- Carries an ejector's push from a yoke, through a platen, to the plate that moves a die's ejector pins. Two work side by side.
- Datum: the yoke's front face, with the ejector back.
- Yoke: 25 thick behind the datum, with a 13.5 hole and an M12 nut at its back. With the ejector back, the ejector's head is 15 behind the yoke.
- Platen and die back plate: 21 mm holes from 70 to 240.
- The die opens 225. With it shut and the carriage forward, the toggle's hood starts 140 behind the datum.
- Push plate's rear face at 241. It is 16 thick and tapped M12 right through.
- Force: 25 kN pushing; only the plate's weight and friction when it pulls back. Stroke 65.
- Must come out when the die is changed.
- 240 a year.

The push goes through shoulders, so the threads only pull the plate back. That lets both ends be M12 while the body is 20 mm, the most that passes the 21 mm holes with play.

The body is 241 long. At 25 kN it is pressed with 85 MPa at its flats, and it is short enough to yield before it would buckle.

The front thread is 15 long, 1 less than the plate, so it can't stand out and foul what lies in front. The rear shank is 38 long: 25 through the yoke and 13 for the nut.

Flats, 17 across, lie 8 to 22 in front of the yoke. With the ejector back they are in the open, but the rod can't be unscrewed from the die yet: it has to go back 15, its shoulder stands on the yoke, and the other rod keeps the plate from coming forward. With the die fully open the yoke is 85 inside the toggle's hood, where no spanner reaches. So, with the carriage forward, open the die only 60, which leaves room for the pins, bring the ejector 25 forward, take off both nuts and draw the yoke back alone. The ejector otherwise waits for a fully open die, so the control must let it move here for setting. Each rod then has 25 to go back, and its flats lie 33 to 47 in front of the yoke, where a spanner still reaches them. Stop the pump each time before reaching in. Unscrewed and back on the yoke, a rod still stands 36 out of the platen, so the die has to come that far forward before it is lifted; then the rods draw out to the front. It is turned from bright C45 bar. It slides in no bearing, so it needs no grinding.

CAD program (CadQuery, mm):

```python
"""Push rod."""

import cadquery as cq

BOTH = (-1, 1)
PITCH = {12: 1.75}
MOVING_T = 150
PILLAR_L = 110
YOKE_T = 25
YOKE_GAP = 15
PUSH_D = 20
DIE_FLANGE_T = 20
PUSH_PLATE_T = 16
PUSH_L = PILLAR_L - YOKE_GAP - YOKE_T + MOVING_T + DIE_FLANGE_T + 1


def spanner_flats(across, z0, z1):
    """The two blocks to cut away."""
    return (
        cq.Workplane("XY", origin=(0, 0, z0))
        .pushPoints([(s * across * 3 / 4, 0) for s in BOTH])
        .rect(across / 2, 2 * across)
        .extrude(z1 - z0)
    )


# The end in the yoke
spigot = (
    cq.Workplane("XY", origin=(0, 0, -YOKE_T - 13))
    .circle(12 / 2)
    .extrude(YOKE_T + 13)
    .faces("<Z").edges().chamfer(1.2)
)

body = cq.Workplane("XY").circle(PUSH_D / 2).extrude(PUSH_L).edges("%CIRCLE").chamfer(0.5)

# A thread and its relief
relief_d = round(12 - 1.5 * PITCH[12], 1)
relief_l = 2 * PITCH[12]
stud = (
    cq.Workplane("XY", origin=(0, 0, PUSH_L))
    .circle(relief_d / 2)
    .extrude(relief_l)
    .faces(">Z").workplane()
    .circle(12 / 2)
    .extrude(PUSH_PLATE_T - 1 - relief_l)
    .faces(">Z").edges().chamfer(1.2)
)

rod = spigot.union(body).union(stud).cut(spanner_flats(17, 8, 22))

result = rod
```
